A small pin carries the whole pull of a surgical clamp. It crosses a 6 mm round steel stem through a 3.5 mm hole and must stick out equally on both sides, permanently fixed. The stem is hardened in a furnace.

A fork lifts it from below. The fork's slot is 7.5 mm wide and centred on the stem, its outer width is 16 mm, and each prong has an open groove of 1.9 mm radius for the pin. The pin must be able to turn in the grooves.

Worst pull is 1,600 N, half on each prong, and it may not bend for good. Gloved fingers handle it, and it goes through steam at 132 °C with no gap where blood can stay. We need 1,500 a year.

Bending beside the stem decides the material. The pin is 3.45 mm thick, 0.05 mm under its hole for brazing filler. It is 16 mm long, as wide as the fork, with fully round ends that don't catch gloves.

The straight part bears on each prong from 3.75 to about 6.3 mm off centre, so 800 N acts about 2 mm outside the stem: 1,600 N mm on a section modulus of 4.0 mm³, or 400 MPa. Soft stainless would take a set. Stainless 420, turned from wire, is brazed and hardened together with the stem, and the filler closes the gap. A press fit would leave a crevice. The round surface turns freely in the 1.9 mm grooves.

CAD program (OpenSCAD, mm):

```openscad
// Cross pin.

$fn = 96;

BRAZE_GAP = 0.05;  // on the diameter, between pin and hole; nickel filler seals it in the hardening furnace
EYE_D = 3.5;
PIN_L = 16;
PIN_D = EYE_D - BRAZE_GAP;

r = PIN_D / 2;
z = PIN_L / 2 - r;  // centre of the round ends

step = 360 / $fn;

rotate_extrude()
    polygon([
        for (a = [-90 : step : 0]) [r * cos(a), -z + r * sin(a)],
        for (a = [0 : step : 90]) [r * cos(a), z + r * sin(a)]
    ]);
```
